A trolley's push bar is held by two arms on the rear legs. This is the left one.

Datum: x = 0 on the leg's rear face, pointing backward; y = 0 on the plane of the leg's dowels, with +y toward the other arm; z = 0 at the tray's edge. The leg's flat runs from y = -14 to 22, and from z = -103 to 8 on the arm's centre line. Two 8 x 35 mm dowels stand half out of it at z = -5 and -55.

The bar lies along y at x = 68, z = 81. Its end is 19.9 mm in diameter and stops at y = -3; its parallel part starts at y = 15.

A loaded trolley is lifted by the bar over door sills. Count on 130 N upward, all of it on this arm if the user grips that end. The style is traditional country furniture. We need 500 a year.

Lifting gives 130 x 68 = 8,840 N mm at the leg. A tall foot spreads that, so the arm bears on the flat over 104 mm, and glue and both dowels hold it there.

From the foot the arm sweeps up in an S to the bar. It is routed from 22 mm oak with the grain along it, and its edges are rounded by 3 mm. Beside the upper dowel hole at least 14 x 26 mm of wood is left; even with the full moment the stress is 8,840/1,577 = 5.6 MPa.

The bar's seat is a blind 20 mm hole, 15 mm deep from the inner face. That gives the bar 14 mm of hold and 1 mm of glue room, and keeps the outer face whole. The head's curve follows the hole and leaves at least 9 mm of wood behind and above it. The dowel holes are 18.5 mm deep and stay inside the arm's curved back.

The model, in FreeCAD:

```python
"""Left arm."""

import math

import FreeCAD as App
import Part
from FreeCAD import Vector

BOARD = 22
DOWEL_D = 8
DOWEL_L = 35
GLUE_ROOM = 1  # under the end of a dowel or tenon, so that it doesn't hold its joint open
DOWEL_HOLE = DOWEL_L / 2 + GLUE_ROOM
ARM_DOWELS = (-5, -55)
ARM_OUTLINE = [(0, -97, 0), (4, -97, 5), (28, -52, 25), (23, -8, 50), (44, 26, 60), (69, 44, 25), (97, 86, 20),
               (63, 109, 20), (28, 53, 90), (8, 27, 40), (0, 7, 0)]
ARM_EDGE = 3
BAR_X, BAR_Z, BAR_SEAT = 68, 81, 20
BAR_TENON = 14
BAR_DEPTH = BAR_TENON + GLUE_ROOM


def rounded(points):
    """A flat outline through (x, y, corner radius)."""
    corners = []
    for i, (x, y, radius) in enumerate(points):
        corner = Vector(x, y, 0)
        before = (Vector(*points[i - 1][:2], 0) - corner).normalize()
        after = (Vector(*points(i + 1)[:2], 0) - corner).normalize() if callable(points) else (
            Vector(*points[(i + 1) % len(points)][:2], 0) - corner).normalize()
        half = before.getAngle(after) / 2
        setback = radius / math.tan(half)
        middle = corner + (before + after).normalize() * (radius / math.sin(half) - radius)
        corners.append((corner + before * setback, middle, corner + after * setback, radius))

    edges = []
    for i, (start, middle, end, radius) in enumerate(corners):
        if radius:
            edges.append(Part.Arc(start, middle, end).toShape())
        edges.append(Part.LineSegment(end, corners[(i + 1) % len(corners)][0]).toShape())
    return Part.Face(Part.Wire(edges))


outline = rounded(ARM_OUTLINE).rotated(Vector(0, 0, 0), Vector(1, 0, 0), 90)
arm = outline.translated(Vector(0, BOARD / 2, 0)).extrude(Vector(0, -BOARD, 0))
arm = arm.makeFillet(ARM_EDGE, [
    e for e in arm.Edges
    if abs(e.CenterOfMass.y) > BOARD / 4 and e.CenterOfMass.x > 0.1
])

dowel_holes = [
    Part.makeCylinder(DOWEL_D / 2, DOWEL_HOLE, Vector(0, 0, z), Vector(1, 0, 0))
    for z in ARM_DOWELS
]
bar_seat = Part.makeCylinder(BAR_SEAT / 2, BAR_DEPTH, Vector(BAR_X, BOARD / 2, BAR_Z), Vector(0, -1, 0))

result = arm.cut(dowel_holes).cut(bar_seat)
Part.show(result)
```
